A hexagon key stays with each of our vacuum valves, because an ordinary one won't reach some of the screws. We need a small holder for it on the valve's neck, 400 a year.

The key is 6 mm across flats, weighs 30 g and lies level, with one flat against the neck. Above it the neck's face steps back 0.5 mm, so the key's axis is 3.5 mm in front of that upper face. The holder can be fixed there, on a flat band from 5 to 10.5 mm above the axis. The neck is a shell, only 1 mm thick at that band. The actuator's underside is 12 mm above the axis.

The key must not rattle or fall out when the valve is carried, and it must come out by hand without tools. The neck gets hot when the valve is baked, at up to 250 °C.

The holder has to press the key against the neck and still let it go by hand, so it is a spring. Hard 301 strip, 0.38 mm thick and 12 mm wide, keeps its spring in the bake, where common plastics would soften.

A flat tab, 5 mm high, lies on the neck's upper band and is spot-welded, so the thin shell needs no holes. From there the strip bends outward and curls 150 degrees over the front of the key. The curl has an inside radius of 3.3 mm, while the key's corners stand at 3.46 mm. They force it open by about 0.16 mm, and it pushes the flat back against the neck.

The first bend has an inside radius of 1.6 mm, about four times the thickness, so the hard strip doesn't crack. The blank is laser-cut, then curled and bent.

The clip needs a small change to the neck. Its first bend curves down from 5.28 to 3.3 mm above the key's axis. With the neck's step at 5 mm, the bend would run up to 0.48 mm into that shoulder, and the tab couldn't lie flat. So the neck's designer is asked to move the step down by 1.5 mm, to 3.5 mm above the axis, and the clip is drawn for that neck. The bend then clears the step by 0.3 mm, and the key's flat, which reaches only 1.7 mm above the axis, still lies wholly on the neck. No clip should be made until the step has been moved, as it won't fit the present neck.

The part in FreeCAD (millimetres):

```python
"""Key clip. Its curl is drawn closer than the key's corners, and presses the key to the neck.
The origin is at the tab's lower edge, on the neck's upper face and 5.28 above the key's axis; y points up, z away from the neck."""

import math
import FreeCAD as App
import Part
from FreeCAD import Vector

NECK_STEP = (0.5, 8.5)  # depth, and distance below the neck's top: 3.5 above the key's axis, clear of the first bend
KEY_AF = 6
KEY_CLIP_W = 12
KEY_CLIP_T = 0.38
KEY_CLIP_TAB = 5
KEY_CLIP_BEND = 1.6
KEY_CLIP_R = 3.3
KEY_CLIP_WRAP = 150
KEY_CLIP_FLAT = NECK_STEP[0] + KEY_AF / 2 - KEY_CLIP_T - KEY_CLIP_BEND

t, bend = KEY_CLIP_T, KEY_CLIP_BEND
x = -KEY_CLIP_W / 2
bend_centre = Vector(x, 0, t + bend)
curl_centre = Vector(x, -t - bend - KEY_CLIP_R, t + bend + KEY_CLIP_FLAT)


def polar(centre, r, angle):
    a = math.radians(angle)
    return centre + Vector(0, r * math.cos(a), r * math.sin(a))


def arc(centre, r, start, end):
    return Part.Arc(polar(centre, r, start), polar(centre, r, (start + end) / 2), polar(centre, r, end)).toShape()


def line(a, b):
    return Part.LineSegment(a, b).toShape()


tab_bottom = Vector(x, KEY_CLIP_TAB, 0)
tab_top = Vector(x, KEY_CLIP_TAB, t)
profile = Part.Wire([
    line(tab_bottom, polar(bend_centre, bend + t, 270)),
    arc(bend_centre, bend + t, 270, 180),
    line(polar(bend_centre, bend + t, 180), polar(curl_centre, KEY_CLIP_R, 0)),
    arc(curl_centre, KEY_CLIP_R, 0, KEY_CLIP_WRAP),
    line(polar(curl_centre, KEY_CLIP_R, KEY_CLIP_WRAP), polar(curl_centre, KEY_CLIP_R + t, KEY_CLIP_WRAP)),
    arc(curl_centre, KEY_CLIP_R + t, KEY_CLIP_WRAP, 0),
    line(polar(curl_centre, KEY_CLIP_R + t, 0), polar(bend_centre, bend, 180)),
    arc(bend_centre, bend, 180, 270),
    line(polar(bend_centre, bend, 270), tab_top),
    line(tab_top, tab_bottom),
])
clip = Part.Face(profile).extrude(Vector(KEY_CLIP_W, 0, 0))

result = clip
Part.show(result)
```
